- Output shaft of a small servo: 0.275 N·m at stall, 27.5 N sideways from the arm. Heights z from the case's underside.
- Arm: 21-tooth, 4.9 mm spline, M2.5 screw, 3 mm engagement above the roof at 26.2 (hole 5.2).
- Ball bearing: bore 5.0, z 23.2–25.2, inner ring 5.8 across.
- Lower bore 2.40, z 14.1–16.6.
- Driving pinion: 11 teeth, module 0.25, 25°, shift +0.3, 5.0 away, z 20.25–23.0. Below it a 7.26 wheel turns on the same axis.
- Thrust sleeve: top 20.45, radius 1.4–2.05.
- Plastic stops at ±80°: groove radius 2.05–3.15, z 15.8–20.25, ends 105° from neutral.
- Position sensor: D socket 2.35, flat 0.69 off-axis, z 12.1–14.0.
- Dew at the spline; 30,000 yearly.

One piece has to join arm, wheel, stop and sensor without play, so it is moulded in 42CrMo4 and machined at its teeth, flat, journals and thread. Sintering alone holds about 0.02 mm, but the mesh has only 0.012 mm of play and the sensor grips the flat by 0.01 mm.

Centres of 5.0 mm give the wheel 29 teeth; it is 2.5 mm wide for 76 N. The neighbouring wheel leaves a radius of 1.37 mm for the hub, so its root is 2.5 mm thick. Below come the 2.37 mm journal and a flatted end for the sensor.

The upper journal is ground to 4.995 mm, and the 4.9 mm spline passes through the bearing. A 5.6 mm shoulder meets the inner ring only.

The lug spans 50°, which stops it at ±80°. It is 0.9 mm wide and 3.7 mm long, of which 3.4 mm meets the plastic, so 106 N gives 35 MPa. Its root is rounded R0.1.

Teeth and lug are induction-hardened; the M2.5 thread, 4.2 mm deep, stays soft. Nickel plating protects the exposed spline.

The model, in CadQuery:

```python
"""Output gear; z = 0 is its wheel's underside, 20.55 above the case's. It turns in the ball bearing above its wheel and, with its hub, in the lower bore. A push on the spline goes to the thrust sleeve."""

import math
import cadquery as cq

HEIGHT = 26.2
DRAFT = 0.5
DECK = 15.8
BOSS_H = 0.25
STAGES = [(0.2, 10, 32, 0.5), (0.2, 11, 35, 0.5), (0.2, 11, 35, 0.8), (0.2, 11, 35, 1.5), (0.25, 11, 29, 2.5)]
PRESSURE_ANGLE, SHIFT, ADDENDUM = 25, 0.3, 0.95  # pinions shifted out, wheels in
THINNING = [0.015, 0.015, 0.01, 0.006, 0.006]  # of each tooth, by stage: about 0.3 degrees of play at the output
WHEEL_GAP = 0.3
WHEEL_Z = [DECK + BOSS_H + WHEEL_GAP * n + sum(stage[3] for stage in STAGES[:n]) for n in range(5)]  # undersides
SPLINE_TEETH, SPLINE_D, SPLINE_ROOT, SPLINE_TOP = 21, 4.9, 4.4, 29.5
ARM_THREAD, ARM_PITCH, ARM_THREAD_DEEP, ARM_CORE_DEEP = 2.5, 0.45, 4.2, 5.0  # depths
BEARING_Z = 23.2
JOURNAL_D = 4.995
SHOULDER_D = 5.6
HUB_ROOT_D = 2.5
HUB_D = 2.37
HUB_FLAT = 0.7
HUB_STEP = 16.75
HUB_FLAT_TOP = 14.05
HUB_FOOT = 12.2
LUG_INNER = 2.15
LUG_OUTER = 3.05
LUG_H = 3.7
LUG_SPAN = 50
LUG_ROOT_R = 0.1  # it stays clear of the thrust sleeve


def polar(radius, degrees):
    return radius * math.cos(math.radians(degrees)), radius * math.sin(math.radians(degrees))


def involute_teeth(module, teeth, shift, thinning, clock):
    """Outline of a spur gear with round roots; its first tooth points to the angle clock."""
    alpha, pitch = math.radians(PRESSURE_ANGLE), 360 / teeth
    radius = module * teeth / 2
    base, tip, root = radius * math.cos(alpha), radius + module * (ADDENDUM + shift), radius - module * (1.25 - shift)
    thick = module * (math.pi / 2 + 2 * shift * math.tan(alpha)) - thinning
    foot = root + 0.3 * module

    def half_tooth(r):
        roll = math.acos(min(base / r, 1))
        return math.degrees(thick / (2 * radius) + math.tan(alpha) - alpha - math.tan(roll) + roll)

    radii = [foot + (tip - foot) * k / 5 for k in range(6)]
    outline = cq.Workplane("XY").moveTo(*polar(foot, clock - half_tooth(foot)))
    for k in range(teeth):
        middle = clock + k * pitch
        outline = (
            outline
            .spline([polar(r, middle - half_tooth(r)) for r in radii[1:]], includeCurrent=True)
            .threePointArc(polar(tip, middle), polar(tip, middle + half_tooth(tip)))
            .spline([polar(r, middle + half_tooth(r)) for r in radii[-2::-1]], includeCurrent=True)
            .threePointArc(polar(root, middle + pitch / 2), polar(foot, middle + pitch - half_tooth(foot)))
        )
    return outline.close()


shoulder, neck, top = (z - WHEEL_Z[4] for z in (BEARING_Z, HEIGHT - 0.1, SPLINE_TOP))
hub_step, flat_top, hub_foot = (z - WHEEL_Z[4] for z in (HUB_STEP, HUB_FLAT_TOP, HUB_FOOT))

pitch = 360 / SPLINE_TEETH
spline = (
    cq.Workplane("XY", origin=(0, 0, neck))
    .polyline([polar(d / 2, (k + step) * pitch) for k in range(SPLINE_TEETH) for d, step in
               ((SPLINE_ROOT, -0.42), (SPLINE_D, -0.12), (SPLINE_D, 0.12), (SPLINE_ROOT, 0.42))])
    .close()
    .extrude(top - neck)
)
spline = spline.cut(
    cq.Workplane("XZ")
    .polyline([(SPLINE_ROOT / 2 - 0.05, top), (SPLINE_ROOT / 2 + 0.45, top - 0.5), (SPLINE_ROOT / 2 + 0.45, top)])
    .close()
    .revolve(360, (0, 0, 0), (0, 1, 0))
)

# A gap points at the pinion that drives it
module, _, teeth, thickness = STAGES[4]
gear = involute_teeth(module, teeth, -SHIFT, THINNING[4], 180 + 180 / teeth).extrude(thickness)

# Shoulder and journal of the bearing, with a lead-in
journal = (
    cq.Workplane("XZ")
    .polyline([
        (0, 0),
        (SHOULDER_D / 2, 0),
        (SHOULDER_D / 2, shoulder),
        (JOURNAL_D / 2, shoulder),
        (JOURNAL_D / 2, neck - 0.3),
        (JOURNAL_D / 2 - 0.04, neck),
        (0, neck),
    ])
    .close()
    .revolve(360, (0, 0, 0), (0, 1, 0))
)
gear = gear.union(journal).union(spline)

# Tapped hole for the arm screw
gear = (
    gear.faces(">Z").workplane()
    .cskHole(ARM_THREAD, ARM_THREAD + 0.3, 90, depth=ARM_THREAD_DEEP)
    .faces(">Z").workplane()
    .hole(ARM_THREAD - ARM_PITCH, ARM_CORE_DEEP)
)

# Hub: its root, its ground journal, and the flatted end that turns the potentiometer
gear = (
    gear.union(cq.Workplane("XY").circle(HUB_ROOT_D / 2).extrude(hub_step))
    .edges(cq.selectors.NearestToPointSelector((0, 0, 0)))
    .fillet(0.15)
)
flat = (
    cq.Workplane("XY", origin=(HUB_FLAT, 0, hub_foot))
    .box(HUB_D, 2 * HUB_D, flat_top - hub_foot, centered=(False, True, False))
)
hub = cq.Workplane("XY").circle(HUB_D / 2).extrude(hub_foot).cut(flat)
gear = gear.union(hub).faces("<Z").edges().chamfer(0.3)

# Stop lug, hardened with the teeth and rounded at its root
lean = LUG_H * math.tan(math.radians(DRAFT))
ring = (
    cq.Workplane("XZ")
    .polyline([(-LUG_INNER, 0), (-LUG_OUTER, 0), (-LUG_OUTER + lean, -LUG_H), (-LUG_INNER - lean, -LUG_H)])
    .close()
    .revolve(360, (0, 0, 0), (0, 1, 0))
)
sector = (
    cq.Workplane("XY")
    .polyline([(0, 0), polar(2 * LUG_OUTER, -LUG_SPAN / 2), polar(2 * LUG_OUTER, LUG_SPAN / 2)])
    .close()
    .extrude(-LUG_H, taper=DRAFT)
)
gear = (
    gear.union(ring.intersect(sector))
    .edges()
    .filter(lambda e: abs(e.Center().z) < 0.01
            and HUB_ROOT_D / 2 < math.hypot(e.Center().x, e.Center().y) < LUG_OUTER)
    .fillet(LUG_ROOT_R)
)

result = gear
```
